One cheek of our robot's wrist is a sealed room for plugs and a moving loop of cable. It needs a cover that comes off for service.

Take the wrist's tilt axis as the origin, with x forward, and heights from the cheek's joint face. The face is a band 23 mm wide. Its outline wraps R108 about the origin and R104 about x = −400. It has nine M8 threads: one at x = 96 on the centre line, the others in pairs at x = −20, −170, −330 and −465, which lie 96, 94, 93 and 65 to either side of that line. A rubber gasket, 1 mm thick when squeezed, lies on it.

The cable loop swings up to 30 mm above the face and must not rub. Two M12 plastic plugs with Ø16 sealing heads screw into the cover at x = −175, 32 to either side of the centre line.

There is no load but the gasket's. Mortar splash and rinse water are daily. Every kilogram here costs payload. 1,500 a year; tooling up to €60,000.

Low weight and a stiff sealing rim decide this cover. It is a shallow aluminium shell, gravity die-cast, because the die should stay within the tooling limit and the sloping sides leave it easily. Wet mortar attacks bare aluminium, so the cover is painted, and chipped paint must be mended.

The back wall is only 4 mm, as nothing pushes on it. The rim keeps the full 23 mm of the joint face, and the sides stand on it and stiffen it, so that it presses the gasket evenly between screws that stand up to about 160 mm apart.

Above a rim 13 mm thick the outside steps in all round, to leave sides of 4 mm. If it sloped up from the rim's outer edge instead, the sides would be 13 to 23 mm thick and the cover would weigh about 3.6 kg. The step saves about 1.2 kg of that, and leaves about 2.4 kg.

The shell is 42 mm deep. Its ceiling lies 39 mm above the cheek's face, which leaves 9 mm over the cable loop, and 5 mm under the bosses, which hang 4 mm lower.

The nine M8 heads sit on the rim, 13 mm above the cover's own joint face, so short screws do. They clear the sides by about 1 mm and end 21 mm below the back, so no head stands out.

A 4 mm wall is too thin for the M12 plugs. Two bosses inside give them 8 mm of thread, and the flat back outside is the seat for their sealing heads.

CAD program (CadQuery, mm):

```python
"""Wrist cable cover.

X points forward and Y out of the cheek, along the tilt axis. The cheek's joint face is at Y = 135, and the cover's own at Y = 136, on the gasket.
"""

import math
import cadquery as cq

CLEARANCE = 9  # ISO 273, for M8
DRILL_POINT = 118
GASKET = 1
COVER_WALL = 8
CABLE_COVER_WALL = 4
GEAR_RIM = 23
CABLE_FACE = 135
CABLE_BACK = 178
CABLE_CHEEK = [(0, 0, 108), (-400, 0, 104)]
COVER_PLUGS = [(-175, -32), (-175, 32)]
PLUG_D = 12
SCREW_LEVEL, SCREW_GRIP = CABLE_FACE + 14, 14
CABLE_COVER_SCREWS = [(96, 0), *((x, side * z) for side in (-1, 1) for x, z in ((-20, 96), (-170, 94), (-330, 93), (-465, 65)))]
DIMPLES = [(-150, 42), (-150, -42)]
DIMPLE_D, DIMPLE_DEPTH = 6, 0.5


def polar(r, angle, centre):
    return centre[0] + r * math.cos(math.radians(angle)), centre[1] + r * math.sin(math.radians(angle))


def wrap(level, inset=0):
    """The outline at that level of a band laid round the cheek's two circles, drawn in by inset."""
    a, b = CABLE_CHEEK
    normal = math.degrees(math.acos((b[2] - a[2]) / math.dist(a[:2], b[:2])))
    ra, rb = a[2] - inset, b[2] - inset
    return (
        cq.Workplane("XZ", origin=(0, level, 0))
        .moveTo(*polar(ra, -normal, a))
        .threePointArc(polar(ra, 0, a), polar(ra, normal, a))
        .lineTo(*polar(rb, normal, b))
        .threePointArc(polar(rb, 180, b), polar(rb, -normal, b))
        .close()
        .val()
    )


def blend(*sections):
    """Lofts through sections (level, inset)."""
    return cq.Workplane(obj=cq.Solid.makeLoft([wrap(*section) for section in sections], True))


def spun(profile, at):
    """Revolves a profile of (radius, level) about the axis along Y through that place."""
    return cq.Workplane("XY", origin=(at[0], 0, at[1])).polyline(profile).close().revolve(360, (0, 0, 0), (0, 1, 0))


def boss(d, root, top, at, draft=3):
    """A round cast boss with draft and a rounded rim."""
    foot = d / 2 + (root - top) * math.tan(math.radians(draft))
    return spun([(0, root), (foot, root), (d / 2, top), (0, top)], at).edges("<Y").fillet(2)


face = CABLE_FACE + GASKET

# the rim, on which the screws' heads bear, and the thin-walled shell that stands on it
rim = blend((face, 0), (SCREW_LEVEL, 1))
outer = GEAR_RIM - CABLE_COVER_WALL
shell = blend((face, outer), (CABLE_BACK - 13, outer + 2), (CABLE_BACK, outer + 9))
cavity = blend((face, GEAR_RIM), (CABLE_BACK - 14, GEAR_RIM + 2), (CABLE_BACK - CABLE_COVER_WALL, GEAR_RIM + 8))
cover = rim.union(shell).cut(cavity)

for d, spots in ((24, COVER_PLUGS), (14, DIMPLES)):
    for at in spots:
        cover = cover.union(boss(d, CABLE_BACK - CABLE_COVER_WALL / 2, CABLE_BACK - COVER_WALL, at))

cover = cover.cut(
    cq.Workplane("XZ", origin=(0, SCREW_LEVEL, 0)).pushPoints(CABLE_COVER_SCREWS).circle(CLEARANCE / 2).extrude(SCREW_GRIP)
)
cover = cover.cut(
    cq.Workplane("XZ", origin=(0, CABLE_BACK, 0)).pushPoints(COVER_PLUGS).circle(PLUG_D / 2).extrude(COVER_WALL)
)

r = DIMPLE_D / 2
shoulder = CABLE_BACK - DIMPLE_DEPTH
tip = shoulder - r / math.tan(math.radians(DRILL_POINT / 2))
for at in DIMPLES:
    cover = cover.cut(spun([(0, tip), (r, shoulder), (r, CABLE_BACK), (0, CABLE_BACK)], at))

result = cover
```
